Small drive pinion, pressed on the motor of a toy quadcopter's rotor. Four per craft, 200,000 a year.

The motor shaft is plain, 1 mm across, and stands 4.5 mm out of the motor's face. Take that face as datum. The mating acetal gear has 35 teeth, module 0.4, pressure angle 20°, profile shift -0.3, and sits 8.8 mm away. Its teeth lie between 0.6 and 2.8 mm from the datum. A cover closes the space at 3.9 mm, with a pocket for the shaft's end.

The motor gives 1.3 mN m at 41,000 rpm, and twice that torque at spin-up or when a blade is blocked. The mesh runs dry. The motor can move a few tenths along its axis as it is seated. Nothing but the press fit may hold the pinion.

With 44 teeth across 8.8 mm centres, this pinion gets 9. So few teeth would be undercut at the root, and a profile shift of +0.3 thickens them. It also matches the gear's -0.3, so the centre distance stays.

I mould it in PA6, which is tough and pairs well with acetal when dry. The tooth load is small: 2.6 mN m / 1.8 mm = 1.4 N at worst.

It is 3 mm wide, against 2.2 mm for the gear. Mounted 0.2 mm from the motor's face, it overlaps the gear by 0.4 mm at each side, so the full face stays in mesh if the motor sits slightly high or low.

The bore is 0.95 mm, held to ±0.03 mm, so the loosest piece is still 0.02 mm tight on the shaft. Nearly 1 mm of nylon remains between bore and tooth root. A small lead-in starts the shaft straight.

The model, in CadQuery:

```python
"""Pinion. Z = 0 is the end away from the motor; the end with the lead-in, at z = 3, sits 0.2 mm from the motor's face."""

import math
import cadquery as cq

MODULE = 0.4
PRESSURE_ANGLE = 20
PINION_TEETH = 9
SHIFT = 0.3
PINION_BACKLASH = 0.04
MOTOR_SHAFT_D = 1
PINION_W = 3
PINION_GRIP = 0.05
PINION_LEAD = 0.15


def polar(radius, angle):
    return radius * math.cos(math.radians(angle)), radius * math.sin(math.radians(angle))


def tip_diameter(teeth, shift):
    return MODULE * (teeth + 2 + 2 * shift)


def spur(teeth, shift, backlash, z):
    """Involute teeth, the first on +X."""
    alpha = math.radians(PRESSURE_ANGLE)
    base, tip = MODULE * teeth / 2 * math.cos(alpha), tip_diameter(teeth, shift) / 2
    root = tip - 2.25 * MODULE

    def half_tooth(radius):
        roll = math.acos(min(base / radius, 1))
        return math.degrees((math.pi / 2 + 2 * shift * math.tan(alpha) - backlash / MODULE) / teeth + math.tan(alpha) - alpha - math.tan(roll) + roll)

    foot = max(base, root)
    flank = foot + 0.45 * (tip - foot)
    sketch = cq.Workplane("XY", origin=(0, 0, z)).moveTo(*polar(root, -half_tooth(foot)))
    for k in range(teeth):
        middle = 360 * k / teeth
        if root < foot:
            sketch = sketch.lineTo(*polar(foot, middle - half_tooth(foot)))
        sketch = (
            sketch
            .threePointArc(polar(flank, middle - half_tooth(flank)), polar(tip, middle - half_tooth(tip)))
            .threePointArc(polar(tip, middle), polar(tip, middle + half_tooth(tip)))
            .threePointArc(polar(flank, middle + half_tooth(flank)), polar(foot, middle + half_tooth(foot)))
        )
        if root < foot:
            sketch = sketch.lineTo(*polar(root, middle + half_tooth(foot)))
        sketch = sketch.threePointArc(polar(root, middle + 180 / teeth), polar(root, middle + 360 / teeth - half_tooth(foot)))
    return sketch.close()


def make_pinion():
    bore = MOTOR_SHAFT_D - PINION_GRIP
    return (
        spur(PINION_TEETH, SHIFT, PINION_BACKLASH, 0)
        .extrude(PINION_W)
        .faces(">Z")
        .workplane(origin=(0, 0, PINION_W))
        .cskHole(bore, bore + 2 * PINION_LEAD, 90)
    )


result = make_pinion()
```
